Warm, damp air leaves a washing machine upward through this duct: 400 m³/h at 55 °C, with traces of surfactant, under up to 500 Pa of suction. Heights are from its lower end, which is welded to a flat ring on the droplet separator. The site's duct slips over a 150 mm spigot and needs at least 30 mm of it above the roof, whose upper face is at 1200 mm and whose hole is 154 mm wide. A measuring ring, cut to suit the bore, is welded in at 50 mm. Two pressure taps with 20 mm round bosses sit on one side, at 25 and 75 mm. One per machine, 30 a year.

The site's duct fixes 150 mm outside, so I use welded stainless duct tube of that size and saw it to length. A rolled sheet would only add a seam to weld. 316L stands the damp air and surfactant.

A 1.5 mm wall leaves a 147 mm bore. The air then moves at 0.111 / 0.0170 = 6.5 m/s, which costs little suction. The tube weighs about 7 kg; a 3 mm wall would nearly double that load on the separator, and 500 Pa doesn't call for it.

At 1240 mm long it stands 40 mm above the roof. The roof's hole leaves 2 mm all round, enough to pass it and still steady it if the duct pushes sideways. Two 20 mm holes at 25 and 75 mm take the bosses, one on each side of the measuring ring.

The part in build123d (millimetres):

```python
"""Exhaust stack."""

from build123d import *

STACK_D = 150
STACK_T = 1.5
STACK_TOP = 2085
STACK_BOSS_Z = (870, 920)
STACK_BOSS_D = 20
DEMISTER_Z = (685, 845)
ADD, CUT = Mode.ADD, Mode.SUBTRACT
MIDDLE = ((0, 0),)
ORIGIN = (0, 0, 0, 0)


def mid(box):
    return (box[0] + box[1]) / 2, (box[2] + box[3]) / 2


def holes(d, points=MIDDLE):
    with Locations(*points):
        Circle(d / 2, mode=CUT)


def stretch(sketch, start, end, mode=ADD, axis="Z", about=ORIGIN):
    """Extrudes a sketch from start to end along an axis; it is drawn in x, y for Z, in y, z for X and in x, z for Y."""
    plane = {"Z": Plane.XY.offset(start), "X": Plane.YZ.offset(start), "Y": Plane.XZ.offset(-end)}[axis]
    u, v = mid(about)
    extrude(sketch.moved(plane.location * Pos(-u, -v)), end - start, dir=plane.z_dir, mode=mode)


def boss(d, start, end, at=MIDDLE, axis="Z", about=ORIGIN, mode=ADD):
    with BuildSketch() as plan, Locations(*at):
        Circle(d / 2)
    stretch(plan.sketch, start, end, mode, axis, about)


def drill(d, start, end, at=MIDDLE, axis="Z", about=ORIGIN):
    boss(d, start, end, at, axis, about, CUT)


with BuildPart() as part:
    with BuildSketch():
        Circle(STACK_D / 2)
        holes(STACK_D - 2 * STACK_T)
    extrude(amount=STACK_TOP - DEMISTER_Z[1])
    drill(STACK_BOSS_D, -STACK_D, 0, [(0, z - DEMISTER_Z[1]) for z in STACK_BOSS_Z], "X")

result = part.part
```
